- Takes 125 A from a coil's lead, buried in resin, forward into a wiring compartment, where a copper terminal is bolted on.
- Datum: the M10 bolt at the terminal. The terminal lies flat on one side face and is 30 mm wide.
- The lead, an aluminium bar 25 mm wide, crosses the other side face at right angles, centred 146 mm behind the bolt. It is welded on.
- From 39 to 58 mm behind the bolt, a closing plate surrounds the conductor. Its slot is 11 mm wide and 36 mm high, with round ends. The plate is slid on from the front after welding; 3 mm of sideways play must remain on each side.
- Customers' cables near the bolt are limited to 90 °C, so keep the full section below 1.2 A/mm².
- 300 a year.

Because the plate slides on last, nothing forward of the weld may stick out. A straight bar of constant section meets that and is also the cheapest shape: flat bar, sawn to length and drilled.

The slot sets the thickness. 11 mm less 3 mm of play a side leaves 5 mm. A height of 25 mm gives 125 mm², so 1.0 A/mm², and matches the width of the lead for a square weld lap. 6101-T6 conducts well, yet is hard enough to hold a bolted joint tight.

The bar is 171 mm long. It ends 12.5 mm ahead of the bolt's centre and 12.5 mm behind the lead's, flush with the lead's far edge. The one hole is 11 mm, for M10. The front end is tinned, since bare aluminium against copper would corrode and heat up.

The part in CadQuery (millimetres):

```python
"""Short bus bar. The terminal's bolt lies along x at y = 115, z = 0; +y points to the rear, and the terminal lies on the face x = 127."""

import cadquery as cq

M5 = 5
M6 = 6
M8 = 8
M10 = 10
M12 = 12
CORE_Y = 442
LEG_PITCH = 165
LEG_YS = [CORE_Y + k * LEG_PITCH for k in (-1, 0, 1)]
BAR_W = 25
BUS_T = 5
BUS_X = 127
LEAD_OFFSET = -16
LAP_Y = 115  # the bolt in the bar's front end
CLEAR = {M5: 5.5, M6: 6.6, M8: 9, M10: 11, M12: 13.5}

leg = 0
lead_y = LEG_YS[leg] + LEAD_OFFSET

bar = (
    cq.Workplane("YZ", origin=(BUS_X, 0, 0))
    .moveTo((LAP_Y + lead_y) / 2, 0)
    .rect(lead_y - LAP_Y + BAR_W, BAR_W)
    .moveTo(LAP_Y, 0)
    .circle(CLEAR[M10] / 2)
    .extrude(BUS_T)
)

result = bar
```
